- Pumps bath fluid: at least 250 mbar with the outlet shut, and about 12 L/min in use.
- Datum: the chamber's floor on the pump's upright axis.
- Chamber: 29 mm radius, 14 mm high, side outlets; fluid enters by a 20 mm hole in the floor.
- The shaft comes from above, 6 mm thick down to a shoulder at z 12.5. Below that it is 4.96 mm with a flat 2 mm from the axis, then M4 for a nut.
- The shaft has no bearing in the pump and may stray sideways by 1.25 mm.
- About 3,200 rpm, 3,350 with the outlet shut; the motor is rated at 0.09 N m.
- Water or water-glycol, −10 to 100 °C. 2,000 a year.

Pressure follows tip speed. Vanes that reach 23.2 mm radius make 8.1 m/s at 3,350 rpm, and ½ × 1,000 × 8.1² is about 33 kPa, or 330 mbar.

Six straight radial vanes hang under a 48 mm disc, 2 mm thick. This half-open form draws from a simple two-part mould, in glass-filled PPS that stands hot glycol. The vanes are 1.3 mm thick at their free edge and thicken by draft toward rounded roots. They begin at 8.7 mm radius, over the inlet.

The disc's edge stays about 5 mm from the chamber's wall, well beyond the shaft's stray, and there is 1.5 mm of room above the disc and below the vanes.

The hub is 8 mm high, with a 5 mm bore and a flat that takes the torque. The nut clamps it against the shaft's shoulder.

The model, in build123d:

```python
"""Impeller. Half open, with radial vanes; z = 0 is the hub's underside. At 3200 rpm the tips (radius 23.2) make 7.8 m/s; with the port shut, at 3350 rpm, 8.1 m/s and 330 mbar.
With 4 L/min through the side outlet that stirs the bath, and 0.012 N m for a shaft seal and a cooling fan that the motor also turns, the motor gives 0.050 N m at 10 L/min of water through the hose,
0.061 at 17 L/min from a bare port, and 0.072 there with glycol at -10 C: 80% of its rating."""

from build123d import *

DRAFT = 1
CHAMBER_H = 14
IMPELLER_D = 48
VANES = 6
VANE_L = 14.5
IMPELLER_DISC = 2
END_GAP, HUB_H, HUB_BORE, HUB_FLAT = 1.5, 8, 5, 2  # the impeller clears roof and cover by the end gap
HUB_Z = CHAMBER_H - END_GAP - HUB_H


def outline(points, plane=Plane.XY):
    """A face through points; a third number is that corner's radius."""
    face = Face(Wire.make_polygon([Vector(*p[:2]) for p in points]))
    for x, y, r in (p for p in points if len(p) == 3):
        face = face.fillet_2d(r, face.vertices().sort_by_distance((x, y, 0))[:1])
    return plane * face


def in_order(edges):
    """Edges sorted by place, so that a fillet always starts at the same one."""
    return ShapeList(sorted(edges, key=lambda edge: [round(v, 2) for v in edge @ 0.5]))


def roots(part, plane):
    """The edges round whatever stands on a part's largest face in a plane."""
    floor = max((face for face in part.faces().filter_by(plane) if plane.contains(face.center(), 0.001)), key=lambda face: face.area)
    return in_order(edge for wire in floor.inner_wires() for edge in wire.edges())


def turned(*points, mode=Mode.ADD):
    """Revolves a profile of (radius, z) about z."""
    revolve(outline(points, Plane.XZ), Axis.Z, mode=mode)


disc = HUB_H - IMPELLER_DISC
with BuildPart() as impeller:
    turned((0, 0), (5, 0), (5.2, disc), (IMPELLER_D / 2, disc), (IMPELLER_D / 2, HUB_H), (0, HUB_H))
    with BuildSketch(Plane.XY.offset(END_GAP - HUB_Z)):
        with PolarLocations((IMPELLER_D - VANE_L) / 2 - 0.8, VANES):
            SlotOverall(VANE_L, 1.3)
    extrude(amount=disc + HUB_Z - END_GAP, taper=-DRAFT)
    fillet(roots(impeller, Plane.XY.offset(disc)), 0.5)
    with BuildSketch():
        Circle(HUB_BORE / 2)
        with Locations((HUB_FLAT + 1, 0)):
            Rectangle(2, HUB_BORE, mode=Mode.SUBTRACT)
    extrude(amount=HUB_H, mode=Mode.SUBTRACT)

result = impeller.part
```
